Design the rear right arm of a folding quadcopter. It carries a rotor and folds by hand through 120 degrees.

Datum: hinge axis; u along the arm, v across, z from the craft's level.
- Pivot post 6 mm, tapering to 5.7 at its top; free height between the lugs z 12.6 to 24.15. The lugs reach out to u 16.7 when the arm is folded. The body's stops meet flat sides at v -4.5 and v 6.
- Two ball plungers, 3.5 x 9, upright from below at radius 5.75, 118 degrees to each side of u.
- Motor at u 124.7, v 4.6: 20 mm base on z 14, four M2 on a 14 mm circle.
- Below it a 23 mm lamp lens against z 7.3, with a 20.2 mm spigot; its cap needs two fixings 8.8 apart, and meets them at z 4.8. A lamp board, 13 x 4.8 x 0.8, is glued in above the lens, with its back at z 8.5.
- Inside: a controller board, 35 x 13.2 x 1, and three 1.3 mm wires that enter near the hinge.

Loads: 3.4 N thrust; 15 N upward at the motor in a bad landing. Outdoor use, -10 to 40 °C. 30,000 a year.

A 15 N knock at 125 mm asks for a deep, light beam, and the board and wires need a way in. I choose a channel open below, moulded in PC-ABS with 1.2 mm walls: 10.5 mm wide at its root, 12.4 before the motor, and about 21 mm high, so the board stands on edge.

- An open channel twists easily. Four zigzag ribs, 0.9 mm at the crest, tie its walls at both ends of the board. They stop short of the open side, so the wires pass below them.
- Beside the hinge the lugs leave room for an arm only 11.3 mm high, so the walls there grow to 2 mm. 15 N x 115 mm gives about 20 MPa, against some 50 for the material. But the lower edge steps down to the beam at u 17.8, on the side that the knock pulls. With the 0.2 mm radius that a mould leaves in a sharp corner, the 19 MPa at that place would rise nearly threefold, to about 55: too much. So this corner has a radius of 1 mm, which brings it to about 35 and still clears the lugs.
- The knuckle's bore follows the post's taper with 0.2 mm play. The plungers' bores grip only over their last 3.4 mm, which keeps the press force low.
- A slot through the knuckle's roof takes the wires close to the axis, and a comb with a 1.2 mm gap pinches them.
- The motor sits in a pocket 2 mm deep.
- A cover, a part of its own, closes the channel from below. Two screws hold it, at u 44 and 97, and the board stands on it between them.
- The board's top edge is at z 21.8, and the ribs beside it alone would leave it free to lift 5 mm to the roof and pull at its wires. So each pair of these ribs has a web between them, down to z 22, which stops the board after 0.2 mm.

The model, in FreeCAD:

```python
"""Rear right arm."""

import math
import FreeCAD as App
import Part
from FreeCAD import Vector

WALL, DRAFT = 1.2, 0.7
PILOT = 1.35
BOSS, TUBE, GRIP = 3.6, 5.6, 6.2  # a boss that is screwed into, the tube round a counterbore, a pilot's depth
M2_CLEAR = 2.2
COVE, RIB_COVE = WALL / 2, WALL / 3  # the radius of the inside corners between walls, and at the roots of ribs and bosses
REAR_PIVOT, REAR_MOTOR, REAR_ANGLE = (27.7, 47), (131, 117), 32
FOLD = 120
BOARD = 1.0
ESC_LENGTH, ESC_HEIGHT = 35, 13.2
KNUCKLE_R, KNUCKLE_H, POST_D, POST_PLAY, ROOT_U = 8.5, 11.3, 6, 0.2, 17.8
POD_R, SEAT_DEPTH, BOLT_R, BOLT_ANGLE = 11.5, 2, 7, -8  # four M2 on a 14 mm circle
BALL_R = 5.75
PLUNGER_D, PLUNGER_LENGTH, PLUNGER_PROUD, PLUNGER_GRIP, PRESS = 3.5, 9, 0.1, 2, 0.03
OVERRUN = 2  # the seats in the body that the plungers' balls drop into lie so many degrees past the stops, so the balls press the arm onto the stops
BALL_ANGLES = [s * (180 - FOLD / 2 - OVERRUN) for s in (1, -1)]
TONGUE_WALL, GRIP_GAP = 2, 1.2  # the walls between knuckle and beam; the slots that pinch the wires on both sides of a hinge
COVER_SEAT = 3


def polar(radius, angle, centre=(0, 0)):
    return centre[0] + radius * math.cos(math.radians(angle)), centre[1] + radius * math.sin(math.radians(angle))


def reach(pivot, motor, angle):
    """Where the motor lies, along and across its arm."""
    p = App.Rotation(Vector(0, 0, 1), -angle).multVec(Vector(*motor) - Vector(*pivot))
    return p.x, p.y


ARM = dict(pod=reach(REAR_PIVOT, REAR_MOTOR, REAR_ANGLE), bottom=7.3, knuckle=12.8, top=(28.6, 27.5), pod_top=16, ramp=(104, 112.6),
           faces=(-4.5, 6), screws=(44, 97), middle=0.4, spokes=(-31, 45), wire_angle=6, comb=(12, 0.7))
BEAM = [(0, -4.5), (ROOT_U + 1, -4.5), (124.4, -6.8), (124.4, 4), (116, 11), (110, 6, 7), (0, 6)]
BRACES = [[(21, 5.4), (30, -4.1), (39, 5.4)], [(83, 5.4), (92, -5.5), (102, 5.4)]]
BRACE_T, BRACE_WAY, BRACE_RAMP = 0.9, 4.4, 6.5  # a rib at its crest; the wires' way between crests and cover, and the run over which it opens toward the tongue
CAP_SCREW_R = 4.4
CAP_SEAT = 3.6


def outline(points, inset=0.0, z=0.0):
    """A closed wire through corners (x, y) or (x, y, radius), moved in by inset."""
    ps = [Vector(p[0], p[1], z) for p in points]
    turn = math.copysign(1, sum(a.x * b.y - a.y * b.x for a, b in zip(ps, ps[1:] + ps[:1])))
    corners = []
    for k, p in enumerate(ps):
        a, b = (p - ps[k - 1]).normalize(), (ps[(k + 1) % len(ps)] - p).normalize()
        inward = Vector(-a.y - b.y, a.x + b.x, 0) * (turn / (1 + a.dot(b)))
        tip = p + inward * inset
        if len(points[k]) < 3:
            corners.append([tip])
            continue
        convex = math.copysign(1, a.cross(b).z) * turn
        radius, half = max(points[k][2] - convex * inset, 0.2), math.acos(a.dot(b)) / 2
        crest = tip + inward.normalize() * (convex * radius * (1 / math.cos(half) - 1))
        corners.append([tip - a * (radius * math.tan(half)), crest, tip + b * (radius * math.tan(half))])
    edges = []
    for here, there in zip(corners, corners[1:] + corners[:1]):
        if len(here) == 3:
            edges.append(Part.Arc(*here).toShape())
        edges.append(Part.LineSegment(here[-1], there[0]).toShape())
    return Part.Wire(edges)


def lean(height, draft=DRAFT):
    return abs(height) * math.tan(math.radians(draft))


def prism(points, z0, z1, inset=0.0, draft=DRAFT):
    """The outline, true at z0, extruded to z1 and narrowing by the draft."""
    if not draft:
        return Part.Face(outline(points, inset, z0)).extrude(Vector(0, 0, z1 - z0))
    return Part.makeLoft([outline(points, inset, z0), outline(points, inset + lean(z1 - z0, draft), z1)], True, True)


def stand(shape):
    """Turns what is drawn in x and y up into x and z."""
    return shape.rotated(Vector(0, 0, 0), Vector(1, 0, 0), 90)


def placed(shape, angle, at=(0, 0)):
    """The shape turned about z, then moved."""
    return shape.rotated(Vector(0, 0, 0), Vector(0, 0, 1), angle).translated(Vector(at[0], at[1], 0))


def span(x0, x1, y0, y1, radius=None):
    return [(x, y, radius) if radius else (x, y) for x, y in ((x0, y0), (x1, y0), (x1, y1), (x0, y1))]


def rect(x, y, width, length):
    return span(x - width / 2, x + width / 2, y - length / 2, y + length / 2)


def peg(at, z0, z1, d, draft=0):
    """An upright round of diameter d at z0, narrowing by the draft."""
    base, height = Vector(at[0], at[1], z0), z1 - z0
    if not draft:
        return Part.makeCylinder(d / 2, height, base)
    return Part.makeCone(d / 2, d / 2 - lean(height, draft), height, base)


def boss(at, tip, root, d=BOSS):
    """A peg that has its size at the tip and grows toward its root."""
    return peg(at, tip, root, d, -DRAFT)


def middle(edge):
    return edge.valueAt((edge.FirstParameter + edge.LastParameter) / 2)


def creases(solid, way):
    """The edges at which a solid's faces meet in a sharp outside (1) or inside (-1) corner."""
    found = []
    for edge in solid.Edges:
        faces = solid.ancestorsOfType(edge, Part.Face)
        if len(faces) != 2:
            continue
        at = middle(edge)
        a, b = [face.normalAt(*face.Surface.parameter(at)) for face in faces]
        if a.cross(b).Length > 0.5:
            # Beside an inside corner, this point lies in the material
            inside = solid.isInside(at + (a - b) * 0.01, 1e-6, False)
            if inside == (way < 0):
                found.append(edge)
    return found


def add_rooted(solid, features, places):
    """Adds bosses, each with a radius at its root."""
    solid = solid.fuse(features).removeSplitter()

    def at_boss(p):
        return any(math.hypot(p.x - x, p.y - y) < BOSS / 2 + 0.3 for x, y in places)
    return solid.makeFillet(RIB_COVE, [edge for edge in creases(solid, -1) if at_boss(middle(edge))])


def coved(room, height):
    """A room with the corners rounded whose middles lie above a height, so that the walls round it meet in a radius."""
    return room.makeFillet(COVE, [edge for edge in creases(room, 1) if middle(edge).z > height])


def pilot(at, mouth, floor):
    """A deep, drafted hole for a thread-forming screw."""
    return peg(at, mouth, floor, PILOT + 0.05, 0.55)


def arm_side(wall=0.0):
    """An arm seen from its side, lofted across; with a wall, the room in it, open below."""
    (high, low), (ramp, foot), roof = ARM["top"], ARM["ramp"], ARM["knuckle"] + KNUCKLE_H - wall
    pod, run = ARM["pod_top"] - (wall + SEAT_DEPTH) * bool(wall), (foot - ramp) / (low - ARM["pod_top"])
    foot += (ARM["pod_top"] - pod) * run - 1.5 * wall
    # The step in the lower edge has a radius of 1, since a hard landing pulls at this corner
    under = [(-10, 0), (140, 0)] if wall else [(-10, ARM["knuckle"]), (ROOT_U - 0.1, ARM["knuckle"], 1), (ROOT_U, ARM["bottom"]), (140, ARM["bottom"])]
    top = [(140, pod), (foot, pod, 2) if wall else (foot, pod), (ramp - 0.5 * wall, low - wall, 3), (ROOT_U + 0.1 + wall, high - wall), (ROOT_U + wall, roof), (-10, roof)]
    return stand(Part.makeLoft([outline(top + under, z=15), outline(top + under, z=-17)], True, True))


def arm_body(wall=0.0):
    """Knuckle, beam and motor pod; with a wall, the room in them."""
    low = ARM["bottom"] - bool(wall)
    beam = prism(BEAM, low, ARM["top"][0] + 4, wall)
    # The pod is turned so that its seam lies within the beam
    pod = placed(peg((0, 0), low, ARM["pod_top"] + 1, 2 * (POD_R - wall) + 0.1, DRAFT), 180, ARM["pod"])
    knuckle = peg((0, 0), ARM["knuckle"] - 1, ARM["knuckle"] + KNUCKLE_H + 1, 2 * (KNUCKLE_R - 0.9 * wall), DRAFT)
    return beam.fuse([pod, knuckle]).removeSplitter().common(arm_side(wall)).removeSplitter()


def bolts(centre=(0, 0)):
    """The motor's four screws; the first is the outermost."""
    return [polar(BOLT_R, BOLT_ANGLE + a, centre) for a in (0, 90, 180, 270)]


def cap_screws():
    return [polar(CAP_SCREW_R, BOLT_ANGLE + a, ARM["pod"]) for a in (45, 225)]


def cover_screws():
    return [(u, ARM["middle"]) for u in ARM["screws"]]


def esc_u():
    """The middle of the speed controller, which stands between the cover's screws."""
    return ARM["screws"][0] + TUBE / 2 + 0.2 + ESC_LENGTH / 2


def esc_z():
    return ARM["bottom"] + WALL + 0.1 + ESC_HEIGHT / 2


def esc_jaws(tip, root):
    """Pairs of ribs that hold the speed controller upright by its corners."""
    v, gap = ARM["middle"], BOARD / 2 + 0.05
    return [prism(rect(esc_u() + a * (ESC_LENGTH / 2 - 0.9), v + b * (gap + 0.6 + lean(root - tip)), 1.6, 1.2), tip, root, draft=-DRAFT) for a in (1, -1) for b in (1, -1)]


def esc_webs(root):
    """A web between the ribs of each pair, 0.2 over the speed controller, which keeps it from lifting."""
    return [prism(rect(esc_u() + a * (ESC_LENGTH / 2 - 0.9), ARM["middle"], BRACE_T, BOARD + 0.8), esc_z() + ESC_HEIGHT / 2 + 0.2, root, draft=-0.55) for a in (1, -1)]


def arm_openings():
    """The holes through the knuckle's roof and the motor's seat."""
    roof, seat = ARM["knuckle"] + KNUCKLE_H, ARM["pod_top"] - SEAT_DEPTH
    wires = placed(prism(span(4.3, 8.7, -1.5, 1.5, 1.4), roof - WALL, roof + 1, draft=0), ARM["wire_angle"])
    leads = placed(prism(span(6.2, 9.6, -2.3, 2.3, 1), seat - 2, seat + 1, draft=0), BOLT_ANGLE + 225, ARM["pod"])
    return [wires, leads, peg(ARM["pod"], seat - 2, seat + 1, 5)] + [peg(at, seat - 2, seat + 1, M2_CLEAR) for at in bolts(ARM["pod"])]


def knuckle_ribs():
    """The hub, the seats of the two plungers, and the spokes that carry the tongue's walls to the hub."""
    low, roof = ARM["knuckle"], ARM["knuckle"] + KNUCKLE_H - 0.6
    # The hub is turned so that its seam lies within a plunger's seat
    hub = placed(peg((0, 0), low, roof, POST_D + POST_PLAY + 2, -DRAFT), BALL_ANGLES[0])
    pockets = [placed(prism(span(3, 7.8, -2.8, 2.8, 1), low, roof, draft=-DRAFT), a) for a in BALL_ANGLES]
    spokes = [placed(prism(span(3.5, KNUCKLE_R - 0.45, -0.6, 0.6), low, roof, draft=-0.55), a) for a in ARM["spokes"]]
    return [hub] + pockets + spokes


def plunger_seat():
    """A lead-in, a bore that narrows to a press fit, and a shoulder that the plunger stops on."""
    r, depth = (PLUNGER_D - PRESS) / 2, PLUNGER_LENGTH - PLUNGER_PROUD
    mouth = r + lean(depth - PLUNGER_GRIP - 0.4, 0.6)
    profile = [(0, -0.1), (mouth + 0.15, -0.1), (mouth, 0.4), (r, depth - PLUNGER_GRIP), (r, depth), (r - 0.6, depth), (r - 0.7, KNUCKLE_H - WALL), (0, KNUCKLE_H - WALL)]
    return stand(Part.Face(outline(profile))).revolve(Vector(0, 0, 0), Vector(0, 0, 1), 360)


def tongue_ribs():
    """Above the cover the tongue's walls are thicker; a comb across them backs the stop and pinches the wires."""
    (u, v), low, roof = ARM["comb"], ARM["knuckle"] + WALL + 0.1, ARM["top"][0] + 3
    ribs = []
    for face, way in zip(ARM["faces"], (1, -1)):
        start = math.sqrt((KNUCKLE_R - 0.6) ** 2 - (face + way * 1.2) ** 2)
        ribs += [prism(span(start, ROOT_U + 4, face + way * 0.6, face + way * TONGUE_WALL), low, roof, draft=-0.55),
                 prism(span(u - 0.8, u + 0.8, face + way * 0.7, v - way * GRIP_GAP / 2), low + 1.5, roof, draft=-0.55)]
    return ribs


def rib(start, end, z0, z1, thick):
    """A straight rib with round ends, from its crest at z0 to its root at z1."""
    way = Vector(*end) - Vector(*start)
    bar = prism(span(-thick / 2, way.Length + thick / 2, -thick / 2, thick / 2, thick / 2 - 0.1), z0, z1, draft=-0.55)
    return placed(bar, math.degrees(math.atan2(way.y, way.x)), start)


def braced(room):
    """The bays that the zigzag ribs leave in an arm's room, and the wires' way that joins them."""
    crest, foot = ARM["bottom"] + WALL + BRACE_WAY, ROOT_U + WALL + BRACE_RAMP
    thick = BRACE_T - 2 * lean(crest - ARM["bottom"] + 2, 0.55)
    ribs = [rib(a, b, ARM["bottom"] - 2, ARM["top"][0] + 4, thick) for line in BRACES for a, b in zip(line, line[1:])]
    bays = [coved(bay, ARM["knuckle"] - 0.5) for bay in room.cut(ribs).Solids]
    end = ARM["ramp"][0] + 1  # past the last rib
    way = prism([(ROOT_U, 0), (ROOT_U, crest + foot - ROOT_U), (foot, crest), (end, crest), (end, 0)], -20, 20, draft=0)
    return room.common(stand(way)).fuse(bays).removeSplitter()


def arm_rooms():
    """The channel, which starts between the two spokes; the three pockets round the hub; the motor's seat."""
    room, low, ribs = arm_body(WALL), ARM["knuckle"], knuckle_ribs()
    first, last = [polar(KNUCKLE_R - 0.5, a) for a in ARM["spokes"]]
    channel = braced(room).common(prism([(0, 0), first, (9, -20), (150, -20), (150, 20), (9, 20), last], 0, 70, draft=0))
    channel = channel.cut(ribs).removeSplitter()
    pockets = room.common(Part.makeBox(60, 20, 70 - low, Vector(-10, -10, low))).cut(ribs).Solids
    pockets = sorted(pockets, key=lambda pocket: pocket.Volume)[:-1]
    floor = ARM["pod_top"] - SEAT_DEPTH
    seat = peg(ARM["pod"], floor, ARM["pod_top"] + 0.01, 2 * POD_R - 2.8, -1.5)
    seat = seat.makeFillet(COVE, [edge for edge in seat.Edges if edge.BoundBox.ZMax < floor + 0.1])
    return [channel] + [coved(pocket, low + 0.1) for pocket in pockets] + [seat]


def arm_moulding():
    """A right arm: a channel, open below, from the knuckle to the motor's seat."""
    low, roof, seat = ARM["knuckle"], ARM["knuckle"] + KNUCKLE_H, ARM["pod_top"] - SEAT_DEPTH
    ceiling = ARM["top"][0] + 3
    inner = arm_side(WALL / 2)
    bosses = [boss(at, ARM["bottom"] + COVER_SEAT + WALL, ceiling).common(inner) for at in cover_screws()]
    # for the foot cap and the lamp board
    lamp_posts = [polar(4.6, BOLT_ANGLE + a, ARM["pod"]) for a in (135, 315)]
    bosses += [boss(at, CAP_SEAT + WALL + 0.1, seat - 0.6, 3.4) for at in cap_screws()]
    bosses += [boss(at, ARM["bottom"] + WALL, seat - 0.6, 2) for at in lamp_posts]
    hanging = esc_jaws(esc_z() + ESC_HEIGHT / 2 - 1.5, ceiling) + esc_webs(ceiling) + tongue_ribs()
    hanging = hanging[0].fuse(hanging[1:]).removeSplitter().common(inner)

    p = arm_body().cut(arm_rooms()).removeSplitter()
    p = add_rooted(p, bosses, cover_screws() + cap_screws() + lamp_posts)
    p = p.fuse(hanging.Solids).removeSplitter()
    upright = [edge for edge in creases(p, -1) if edge.BoundBox.ZLength > 7 and middle(edge).x < ROOT_U]
    p = p.makeFillet(COVE, [edge for edge in upright if middle(edge).x < POST_D - 1 or abs(middle(edge).x - ARM["comb"][0]) < 1])  # at the hub and the comb
    p = p.makeFillet(RIB_COVE, [edge for edge in creases(p, -1) if abs(middle(edge).z - roof + WALL) < 0.01 and KNUCKLE_R < middle(edge).x < ROOT_U])  # under the tongue's roof

    holes = [peg((0, 0), low - 0.1, roof + 0.1, POST_D + POST_PLAY, DRAFT)]
    holes += [plunger_seat().translated(Vector(*polar(BALL_R, a), low)) for a in BALL_ANGLES]
    p = p.cut(holes)
    p = p.cut([pilot(at, ARM["bottom"] + COVER_SEAT + 1, ARM["bottom"] + COVER_SEAT + WALL + 8) for at in cover_screws()] + arm_openings())
    p = p.cut([pilot(at, CAP_SEAT + 1, CAP_SEAT + WALL + GRIP) for at in cap_screws()])
    return p.removeSplitter()


result = arm_moulding()
Part.show(result)
```
